- Ends the travel of a dial indicator's spindle in both directions; travel wanted: 5.1 to 5.5 mm.
- Fixed in the spindle's top end: 4.49 mm diameter, tapped M2.5, 6 mm deep.
- At rest the spindle's end is flush with the end of a guide tube (bore 4.7 mm, outside 7 mm), and the part must land on that tube.
- Inward travel ends on the flat floor of a cap, 6.9 mm beyond the tube's end. The cap's bore is 5.9 mm.
- Loads: 100 N against the cap's floor when someone pushes too far; about 0.5 N on the tube from springs and weight, with a knock when the spindle snaps back.
- Fitted from the top with a hand tool, the cap being off.
- Dry, 10 to 40 °C; 20,000 a year.

This is an ordinary small screw with a special head, so it is cold-headed from C10C steel, its relief is turned, its thread is rolled, and it is zinc-plated. The relief needs its own cut because, at 1.87 mm, it is narrower than the blank for the thread, about 2.2 mm, which could not leave a heading die past it.

The head is 1.6 mm high, which leaves 6.9 - 1.6 = 5.3 mm of travel. Its 5.5 mm diameter overlaps the tube's bore by 0.4 mm all round and clears the cap by 0.2 mm. The 100 N push passes from the head straight into the spindle's end face, about 9 mm² inside its chamfer, so it makes only 11 MPa and does not load the thread.

The M2.5 stud is 4.5 mm long and stays clear of the end of the 6 mm thread. A 1.1 mm relief under the head lets the head seat flat. Thread-locking compound keeps the knocks from working the screw loose. The 0.6 mm slot is 0.7 mm deep and leaves 0.9 mm of head below it.

The model, in CadQuery:

```python
"""Stop screw."""

import cadquery as cq

STUD_THREAD, STUD_PITCH, RELIEF_W = 2.5, 0.45, 1.1  # M2.5, the contact thread of ISO 463
RELIEF_D = STUD_THREAD - 1.4 * STUD_PITCH
TIP_STUD_L = 4.5
STOP_HEAD_D, STOP_HEAD_H, STOP_SLOT_W, STOP_SLOT_H = 5.5, 1.6, 0.6, 0.7

screw = (
    cq.Workplane("XY")
    .circle(STOP_HEAD_D / 2)
    .extrude(STOP_HEAD_H)
    .faces(">Z")
    .edges()
    .fillet(0.3)
    .faces("<Z")
    .workplane()
    .circle(RELIEF_D / 2)
    .extrude(RELIEF_W)
    .faces("<Z")
    .workplane()
    .circle(STUD_THREAD / 2)
    .extrude(TIP_STUD_L - RELIEF_W)
    .faces(">Z")
    .workplane()
    .rect(2 * STOP_HEAD_D, STOP_SLOT_W)
    .cutBlind(-STOP_SLOT_H)
)

result = screw
```
